- Job: hold a standing 5.7 kg battery down in a mobile robot. A second battery, lying flat, must slide out through the same opening.
- Datum: top of the box floor, on the battery's centre line.
- Standing battery: 181 mm wide, 77 mm deep, top at 190 mm. The flat one is also 181 mm wide and lies between 113 and 190 mm.
- Felt 2 mm thick will line the sides and top.
- Fixing: four M4 screws from below at ±105 mm across and ±11 mm along. They first pass a 2 mm tray foot that lies on the floor.
- A fuse holder hangs on the left side by an M3 tab, its hole 166.5 mm up.
- Room: box walls at ±144.5 mm, a deck at 203 mm.
- Load: 2 g upward in a van, 112 N.
- Dry, indoors. 30 a year.

Both batteries need the same clear opening, so the strap is a hat with open ends. It is 185 mm wide inside and its bridge is 192 mm above the floor, which leaves the 2 mm for felt at the sides and top.

I bend it from 40 × 2 mm strip in 5052-H32, which takes the four bends without cracking. Strip already has the right width, so only sawing to length, bending and drilling remain. At 2 g the bridge, taken as a simple beam, sees 112 N × 185 / 8 = 2.6 N m. Its section modulus is 27 mm³, so the stress is 97 MPa, about half the yield.

The feet rest on the tray's feet, 2 mm up. Their four 5.4 mm holes take M4 clinch nuts, because the screws come from below and nobody can hold a loose nut beside a battery. A 3 mm hole in the left leg takes a clinched stud for the fuse holder.

The model, in CadQuery:

```python
"""Battery strap. It holds the standing battery down; the upper one slides out under its bridge."""

import cadquery as cq

SHEET, SHEET_R = 2, 2
PLATE = 3
CLINCH = {3: 4.2, 4: 5.4, 5: 6.4}
BOX_BOTTOM = 20
FLOOR_TOP = BOX_BOTTOM + PLATE
BATTERY_L, BATTERY_W, BATTERY_H = 181, 77, 167
PACK_SCREW_X, PACK_EAR, STRAP_W, STRAP_PLAY = 105, 116, 40, 2
SHELF_Z = 134
STRAP_TOP = SHELF_Z + SHEET + BATTERY_W + STRAP_PLAY
TRAY_RISE = STRAP_TOP - STRAP_PLAY - BATTERY_H - SHEET - FLOOR_TOP
POLE_Z = 160
FUSE_TAB = 14

POLE_TOP = FLOOR_TOP + TRAY_RISE + SHEET + POLE_Z - 2.5
INSIDE = BATTERY_L / 2 + STRAP_PLAY


def strap_section(top):
    """A hat that the batteries slide through."""
    outside = INSIDE + SHEET
    outer_r = SHEET_R + SHEET
    # half of the hat, from the middle of the bridge to the ear and back
    return (
        cq.Workplane("XZ")
        .moveTo(0, top)
        .lineTo(INSIDE - SHEET_R, top)
        .tangentArcPoint((INSIDE, top - SHEET_R), relative=False)
        .lineTo(INSIDE, SHEET + outer_r)
        .tangentArcPoint((INSIDE + outer_r, SHEET), relative=False)
        .lineTo(PACK_EAR, SHEET)
        .lineTo(PACK_EAR, 2 * SHEET)
        .lineTo(outside + SHEET_R, 2 * SHEET)
        .tangentArcPoint((outside, 2 * SHEET + SHEET_R), relative=False)
        .lineTo(outside, top + SHEET - outer_r)
        .tangentArcPoint((outside - outer_r, top + SHEET), relative=False)
        .lineTo(0, top + SHEET)
        .close()
    )


strap = (
    strap_section(STRAP_TOP - FLOOR_TOP)
    .extrude(STRAP_W / 2, both=True)
    .mirror("YZ", union=True)
)

strap_bolts = (
    cq.Workplane("XY", origin=(0, 0, SHEET))
    .rarray(2 * PACK_SCREW_X, 22, 2, 2)
    .circle(CLINCH[4] / 2)
    .extrude(SHEET)
)
fuse_bolt = (
    cq.Workplane("YZ", origin=(INSIDE, 0, POLE_TOP - FLOOR_TOP - FUSE_TAB))
    .circle(3 / 2)
    .extrude(SHEET)
)

result = strap.cut(strap_bolts).cut(fuse_bolt)
```
